A small servo steers a mortar nozzle, and this part takes its drive from a 20-tooth pinion of module 2 to the nozzle's pipe, at 3.6 to 1 and up to 24 N·m on the pipe. The pinion's axis is 92 mm away and its teeth cover 44 to 57 mm above the head's base plate. The pipe is 50 mm across with a 5 mm key, and has a collar ending at 44 mm; above, at 66 mm, a ball bearing's inner ring, 59.6 mm outside, must be held up by this part without its outer ring being touched, all in a greased chamber 154 mm wide, for 1,000 heads a year.

Ratio and centre distance settle the teeth: 72 of module 2, since (72 + 20) × 2 / 2 = 92 mm. Over the tips that's 148 mm, so 3 mm remain to each side of the chamber.

The load is light. 24 N·m at 72 mm is 333 N, spread over teeth 13 mm wide. I still take 16MnCr5, hobbed, hardened and honed, because any wear shows as play in the nozzle's direction. Each tooth is thinned by only 0.03 mm.

The gear sits on the pipe's collar with a light press fit and a keyway. Its hub, 66 mm across, rises to 63 mm. The last 3 mm step down to 59 mm, so it meets only the bearing's inner ring. That way the gear is also the spacer between collar and bearing, and the pipe needs no nut or clip there.

The part in CadQuery (millimetres):

```python
"""Nozzle gear."""

import math
import cadquery as cq


def polar(radius, angle, centre=(0, 0)):
    return (centre[0] + radius * math.cos(math.radians(angle)), centre[1] + radius * math.sin(math.radians(angle)))


KEY_WIDE, KEY_DEPTH = 5, 2.3  # DIN 6885, depth in the hub; a smaller key than the standard's, to spare the tubes' walls
LEAD = 0.5
BACKLASH = 0.03  # off each tooth; the flanks are honed to this after hardening
SNUG = 0.012

module, teeth, start, end, bore = 2, 72, 44, 57, 50
top = 66
tip = module * (teeth + 2)


def half_tooth(module, teeth, radius, backlash):
    """Half the angle that a 20 degree involute tooth takes up at that radius, in radians."""
    involute, pressure = lambda a: math.tan(a) - a, math.radians(20)
    base = module * teeth / 2 * math.cos(pressure)
    return (math.pi * module / 2 - backlash) / (module * teeth) + involute(pressure) - involute(math.acos(min(1, base / radius)))


def tooth_gap(module, teeth, backlash=BACKLASH):
    """The two flanks of the gap between two teeth, each from the root outwards."""
    pitch = module * teeth / 2
    root, over = pitch - 1.25 * module, pitch + 1.15 * module

    def flank(r, side):
        angle = side * (math.pi / teeth - half_tooth(module, teeth, r, backlash))
        return polar(r, math.degrees(angle) + 180 / teeth)

    return [[flank(root + (over - root) * t, side) for t in (0, 0.12, 0.35, 0.65, 1)] for side in (-1, 1)]


# Turned blank, with a lead-in chamfer at both ends of the bore
inside = (bore - SNUG) / 2
wheel = (
    cq.Workplane("XZ")
    .polyline([
        (inside + LEAD, start),
        (tip / 2, start),
        (tip / 2, end),
        (66 / 2, end),
        (66 / 2, 63),
        (59 / 2, 63),
        (59 / 2, top),
        (inside + LEAD, top),
        (inside, top - LEAD),
        (inside, start + LEAD),
    ])
    .close()
    .revolve(360, (0, 0, 0), (0, 1, 0))
    .rotate((0, 0, 0), (0, 0, 1), 180 / teeth)  # the seam falls in a tooth gap
)

# Teeth
right, left = tooth_gap(module, teeth)
gap = (
    cq.Workplane("XY", origin=(0, 0, start))
    .moveTo(*right[0])
    .spline(right[1:], includeCurrent=True)
    .lineTo(*left[-1])
    .spline(left[-2::-1], includeCurrent=True)
    .close()
    .extrude(end - start)
    .val()
)
gaps = [gap.rotate(cq.Vector(0, 0, 0), cq.Vector(0, 0, 1), 360 * k / teeth) for k in range(teeth)]
wheel = wheel.cut(cq.Compound.makeCompound(gaps))

# Keyway
keyway = cq.Workplane("XY", origin=(0, 0, start)).box(
    bore / 2 + KEY_DEPTH, KEY_WIDE, top - start, centered=(False, True, False)
)
result = wheel.cut(keyway)
```
